- Rotating outer shell of a drone's motor: takes the torque from the magnets to the propeller.
- Datum: the face on which the propeller hub stands, on the axis; z up.
- Magnet ring: 121 mm outside, from z -42 to -14, bonded in.
- Stator windings reach up to z -12.5 and out to a radius of 54 mm. Air is free to enter below them and has to be drawn through.
- Shaft: 40 mm flange against the inner side at z -4, with a 12 mm spigot.
- Hub: four M4 screws on a 31 mm circle pass through to the shaft's flange.
- The fixed base, 116 mm across, has its top at z -48.
- Torque to 28 N m; lift 420 N; up to 4,100 rpm.
- Rain, dust and spray. 1,200 are needed each year.

Balance and an even magnet gap call for a turned part, and 6061 keeps the spinning mass low. The ring's seat and the shaft's bore are cut in one set-up, so they share an axis.

The seat is 121.1 mm, which leaves a thin film for adhesive, and ends in a step that sets the ring's height. The wall round it is 2.45 mm, for 126 mm outside. The rim stops at z -45, 3 mm above the base.

The centre of the roof is 4 mm thick and is clamped between hub and shaft flange, so lift doesn't bend it. Outside a radius of 28 mm the roof slopes down and sheds water.

Eight slots, 4 mm high, open the shoulder above the windings. As the bell spins they throw air outward and draw fresh air up between the coils. A 40 mm disc cutter makes them from outside and leaves webs 13 mm wide at the rim to carry the torque.

The model, in CadQuery:

```python
"""Motor bell. The slots under its top are a centrifugal fan, which draws air up between the coils.

Here z = 0 is the axis of the drone's arm, 85 mm below the face on which the hub stands; z is up.
"""

import cadquery as cq

RING_D, RING_Z, RING_H = 121, 43, 28
BELL_D, BELL_RIM, BELL_SHOULDER, BELL_UNDER, BELL_TOP = 126, 40, 78, 81, 85
FAN_SLOTS, FAN_Z, FAN_H, FAN_R, FAN_CUTTER = 8, 73.5, 4, 49, 40
HUB_PCD = 31

SPIGOT_D = 12
BELL_OUTSIDE = [(BELL_D / 2 - 0.5, BELL_RIM), (BELL_D / 2, BELL_RIM + 0.5), (BELL_D / 2, BELL_SHOULDER),
                (BELL_D / 2 - 2, BELL_SHOULDER + 2), (28, BELL_TOP)]
BELL_INSIDE = [(RING_D / 2 + 0.55, BELL_RIM), (RING_D / 2 + 0.05, BELL_RIM + 0.5), (RING_D / 2 + 0.05, RING_Z + RING_H), (RING_D / 2 - 1, RING_Z + RING_H),
               (RING_D / 2 - 1, FAN_Z + 0.5), (FAN_R + 1, FAN_Z + 0.5), (28, BELL_UNDER), (SPIGOT_D / 2, BELL_UNDER), (SPIGOT_D / 2, BELL_TOP)]

bell = (
    cq.Workplane("XZ")
    .polyline([*BELL_OUTSIDE, *BELL_INSIDE[::-1]])
    .close()
    .revolve(360, (0, 0, 0), (0, 1, 0))
    .faces(">Z")
    .workplane(origin=(0, 0, BELL_TOP))
    .polarArray(HUB_PCD / 2, 45, 360, 4)
    .hole(4.2)
)

fan = (
    cq.Workplane("XY", origin=(0, 0, FAN_Z))
    .polarArray(FAN_R + FAN_CUTTER / 2, 0, 360, FAN_SLOTS)
    .circle(FAN_CUTTER / 2)
    .extrude(FAN_H)
)

result = bell.cut(fan)
```
